Inside a welding robot's wrist head, a pair of mitre gears runs in grease. This part closes the head's open end and supports the gear shaft there. Taking the head's end face as datum, the bore is 50 mm, the face about 68 mm across, with four M3 threads, 7 mm deep, on a 59 mm circle. The shaft carries a ball bearing of 8 × 16 × 5 mm that reaches from 4 mm inside the face to 1 mm outside it, where the shaft ends too; the gear's back is 10 mm inside. The gears push the bearing sideways with about 100 N. Spatter strikes the outside. Quantity: 400 a year.

Because the bearing's place follows from this part, seat and spigot have to be concentric, so I turn both from 6061 bar. A spigot of 49.97 mm enters the bore by 5 mm and stays clear of the gear. The bearing's seat is 16.02 mm: the outer ring slides in at assembly and is then set in retaining compound, which is ample for 100 N. The seat's shoulder has a 13 mm opening, so it touches only the outer ring and leaves the shaft's end 2 mm free. The bore stops there, and solid metal keeps grease in and spatter out. Grease could still creep out past the spigot's play and between the faces, so the cap's face is set on the head with liquid gasket. Outside, the cap is 68 mm across and 12 mm thick, bevelled to 62. The four screw heads are sunk 6 mm, and M3 × 12 screws then have 6 mm in the head's threads.

CAD program (CadQuery, mm):

```python
"""Head cap."""

import cadquery as cq

FIT = 0.03                          # play of a spigot, off the shaft or added to the bore
CLEAR = {3: 3.4, 4: 4.5, 5: 5.5, 6: 6.6, 8: 9, 10: 11, 12: 13.5}

SHAFT_BEARING = (8, 16, 5)                      # 688
SHAFT_SEAT = SHAFT_BEARING[1] + 0.02
HEAD_CAP_L = 12
HEAD_BORE = 50
HEAD_CAP_OUT = [(HEAD_BORE - FIT - 1, -5), (HEAD_BORE - FIT, -4.5), (HEAD_BORE - FIT, 0), (68, 0), (68, HEAD_CAP_L - 3), (62, HEAD_CAP_L)]
HEAD_CAP_IN = [(17, -5), (SHAFT_SEAT, -4.5), (SHAFT_SEAT, 1), (13, 1), (13, 3)]

# half section, given as diameters and heights; the bore is blind
section = [*HEAD_CAP_OUT, (0, HEAD_CAP_L), (0, HEAD_CAP_IN[-1][1]), *HEAD_CAP_IN[::-1]]

cap = (
    cq.Workplane("XZ")
    .polyline([(d / 2, z) for d, z in section])
    .close()
    .revolve(360, (0, 0, 0), (0, 1, 0))
)

# counterbored screw holes
cap = (
    cap.copyWorkplane(cq.Workplane("XY", origin=(0, 0, HEAD_CAP_L)))
    .polarArray(59 / 2, 45, 360, 4)
    .cboreHole(CLEAR[3], 6, 6)
)

result = cap
```
